- Softens the end stop of a robot arm's shoulder, where one screw head swings against another.
- Moving head: Ø16 × 10, hanging head down at 91 mm from the hinge axis. Its seat is 13 mm above the pedestal's top.
- Fixed heads: Ø16 × 10, standing on that top at the same radius, 145.5° to each side of mid-position.
- No contact up to 132° of swing; after that, contact before steel meets steel.
- A round flange of radius 74.5 on the same axis rises 7 mm above the pedestal's top.
- Takes a slow overrun of about 3.6 J, or the drive pushing with 137 N m.
- It must be replaceable by hand. Yearly need: 1,200.

A plain ring round the moving head is enough, cut from extruded urethane tube, with no mould to pay for.

The outside is Ø24. At 132° the head centres are 21.4 mm apart, so a gap of 21.4 − 8 − 12 = 1.4 mm remains. The ring touches at 132.9°, about 0.2° sooner once it is stretched. Steel would meet only at 135.4°, with the whole wall, 4.5 mm as cut, squeezed away. Toward the flange over 4 mm stays free.

The bore is 15 mm, stretched over the 16 mm head, so the ring holds without glue and pulls off by hand.

At 9 mm high it ends 4 mm above the pedestal and overlaps the fixed head by 6 mm.

The drive's full torque presses with 137 / 0.091 = 1.5 kN. How far the ring gives under that, and under 3.6 J, has to be tested.

The part in build123d (millimetres):

```python
"""J1 buffer. A urethane ring, stretched over the head of the moving stop screw. z = 0 lies on that head's seat, and z points down."""

from build123d import *

J1_BUFFER_D = 24
BUFFER_BORE = 15
BUFFER_HEIGHT = 9
UP = (Align.CENTER, Align.CENTER, Align.MIN)


def posts(places, d, z0, z1, mode=Mode.ADD, plane=Plane.XY):
    """Cylinders between two levels."""
    with Locations(plane), Locations(*[(x, y, min(z0, z1)) for x, y in places]):
        Cylinder(d / 2, abs(z1 - z0), align=UP, mode=mode)


def holes(places, d, z0, z1, plane=Plane.XY):
    posts(places, d, z0, z1, Mode.SUBTRACT, plane)


def cones(places, d0, d1, z0, z1, mode=Mode.ADD, plane=Plane.XY):
    """Cones of d0 at z0 and d1 at z1."""
    (z0, d0), (z1, d1) = sorted([(z0, d0), (z1, d1)])
    with Locations(plane), Locations(*[(x, y, z0) for x, y in places]):
        Cone(d0 / 2, d1 / 2, z1 - z0, align=UP, mode=mode)


outer_d = J1_BUFFER_D
inner_d = BUFFER_BORE
height = BUFFER_HEIGHT
lead_in = 0

with BuildPart() as p:
    posts([(0, 0)], outer_d, 0, height)
    holes([(0, 0)], inner_d, 0, height)
    if lead_in:
        cones([(0, 0)], inner_d + 2 * lead_in, inner_d, height, height - lead_in, Mode.SUBTRACT)

result = p.part
```
